- Flat, printed lower half of a life-size figure. x runs across, h up from the deck.
- Print outline: (±215, 0), (144, 415), (213, 875), (-187, 875), (-127, 232); top corners R45 right and R35 left, where an upper board fits round it.
- Shelf, 10 thick, centred at h = 693: tongues 34 wide with 3 mm root radii at x = -84 and 100; 3.5 mm screws at (±36, 693). A hand leans on it with 150 N, 80 in front.
- Tablet frame in front, 3.5 mm screws from behind: (±87, 835), (-25, 807.5).
- Sensor hood in front: 2.9 mm screws at (±36, 679); its lead's 10 mm plug passes at (23, 678.5).
- Plates behind: 3.5 mm screws entering 6 mm, unseen from the front, at (±128, 857), (±36, 480), (±72, 32), (±98, 32).
- Wiped with disinfectant; 50 a year.

Most of this board's fixings come from behind, and the print in front must stay unbroken. I take 9 mm plywood, about half the weight of solid plastic, routed from the back so the face stays unmarked, then painted.

The plates' screws get blind pilots 6.4 mm deep; even at the drill point 1.8 mm of wood is left. Screws for the frame, shelf and hood pass right through, and their heads stay behind.

The shelf's load goes into two slots of 46.4 x 10.3 mm. The height leaves 0.3 mm over the tongue. The length keeps the slots' 3 mm corners clear of the tongues' root radii, so the shelf seats flat on the panel. The bearing of the tongues on the plywood is to be tested. The two waist notches have 4 mm radii, and the foot ends 0.4 mm above the deck.

The part in CadQuery (millimetres):

```python
"""Front panel. One flat board; the slanting facets across its waist are part of the print.

Drawn lying on its back: x runs to the right as seen from the front, y is the height h above the deck, and z runs from the back at 0 to the printed face.
"""

import cadquery as cq

BOARD = 9
TRIM = 10
PANEL_TOP, FOOT_HALF = 875, 215
FOOT_GAP = 0.4
PANEL_CORNERS = [(-FOOT_HALF, FOOT_GAP), (FOOT_HALF, FOOT_GAP), (144, 415, 4), (213, PANEL_TOP, 45), (-187, PANEL_TOP, 35), (-127, 232, 4)]
TABLET_H = 930
FRAME_SCREWS = {  # from the tablet's centre
    "upper": [(-87, 30), (-87, 95), (-25, 122.5)],
    "lower": [(-87, -30), (-87, -95), (-25, -122.5)],
    "side": [(87, 95), (87, 30), (87, -30), (87, -95)],
}
SHELF_X = 8
SHELF_TOP = 698
TONGUE_X = 92
TONGUE = (34, 8.5)
TONGUE_R = 3
TONGUE_SLOT = (TONGUE[0] + 4 * TONGUE_R + 0.4, TRIM + 0.3)
SCREW_HOLE = 3.9
SMALL_HOLE = 3.2
WOOD_PILOT, WOOD_DEPTH = 2.5, 6.4  # blind screws stop 3 short of the print; each holds about 250 N, and 17 N on the body rolls the robot away
WING_SCREW = (128, 18)
STRAP_SCREW = 36
SHELF_MID = SHELF_TOP - TRIM / 2
STRAP_H = (480, 1120)
ANGLE_X = 85
ANGLE_PITCH = 26
ANGLE_SCREW = 32
RANGER_LEAD_AT, RANGER_LEAD_HOLE, RANGER_SCREW_Y = (23, -9), 12, -8.5  # the lead's plug passes the hole
FRONT_RANGER_H = SHELF_TOP - TRIM - 0.5
ROUTED_R = 3
SIDES = (1, -1)  # the robot's left, then its right


def both(x, y):
    return [(sx * x, sy * y) for sx in SIDES for sy in SIDES]


def drilled(diameter, depth):
    """A blind hole with its drill point, from the origin toward +z."""
    profile = [(0, 0), (diameter / 2, 0), (diameter / 2, depth), (0, depth + 0.3 * diameter)]
    return cq.Workplane("XZ").polyline(profile).close().revolve(360, (0, 0, 0), (0, 1, 0))


def rod(diameter, length):
    return cq.Workplane("XY").circle(diameter / 2).extrude(length)


def drill(places, hole):
    """The hole repeated at each place, ready to cut."""
    return cq.Workplane("XY").pushPoints(places).eachpoint(lambda loc: hole.val().moved(loc))


ANGLE_HOLES = [s * ANGLE_X + k * ANGLE_PITCH / 2 for s in SIDES for k in SIDES]
FOOT_SCREWS = [(x, ANGLE_SCREW) for x in ANGLE_HOLES]
TONGUE_SLOTS = [(SHELF_X + s * TONGUE_X, SHELF_MID) for s in SIDES]
WING_SCREWS = [(x, PANEL_TOP + h) for x, h in both(*WING_SCREW)]
CHEST_SCREWS = [(x, TABLET_H + h) for strip in FRAME_SCREWS.values() for x, h in strip]
STRAP_SCREWS = [(s * STRAP_SCREW, h) for h in STRAP_H for s in SIDES]
SHELF_SCREWS = [(s * STRAP_SCREW, SHELF_MID) for s in SIDES]
RANGER_SCREWS = [(s * STRAP_SCREW, RANGER_SCREW_Y) for s in SIDES]


def below(points):
    return [p for p in points if p[1] < PANEL_TOP]


def raised(points, by):
    return [(x, y + by) for x, y in points]


panel = cq.Workplane("XY").polyline([c[:2] for c in PANEL_CORNERS]).close().extrude(BOARD)
for x, y, *radius in PANEL_CORNERS:
    if radius:
        corner = cq.selectors.NearestToPointSelector((x, y, BOARD / 2))
        panel = panel.edges("|Z").edges(corner).fillet(radius[0])

slots = (
    cq.Workplane("XY")
    .pushPoints(TONGUE_SLOTS)
    .rect(*TONGUE_SLOT)
    .extrude(BOARD)
    .edges("|Z")
    .fillet(ROUTED_R)
)

result = (
    panel.cut(slots)
    .cut(drill(below(CHEST_SCREWS) + SHELF_SCREWS, rod(SCREW_HOLE, BOARD)))
    .cut(drill(raised(RANGER_SCREWS, FRONT_RANGER_H), rod(SMALL_HOLE, BOARD)))
    .cut(drill(raised([RANGER_LEAD_AT], FRONT_RANGER_H), rod(RANGER_LEAD_HOLE, BOARD)))
    .cut(drill(below(WING_SCREWS + STRAP_SCREWS) + FOOT_SCREWS, drilled(WOOD_PILOT, WOOD_DEPTH)))
)
```
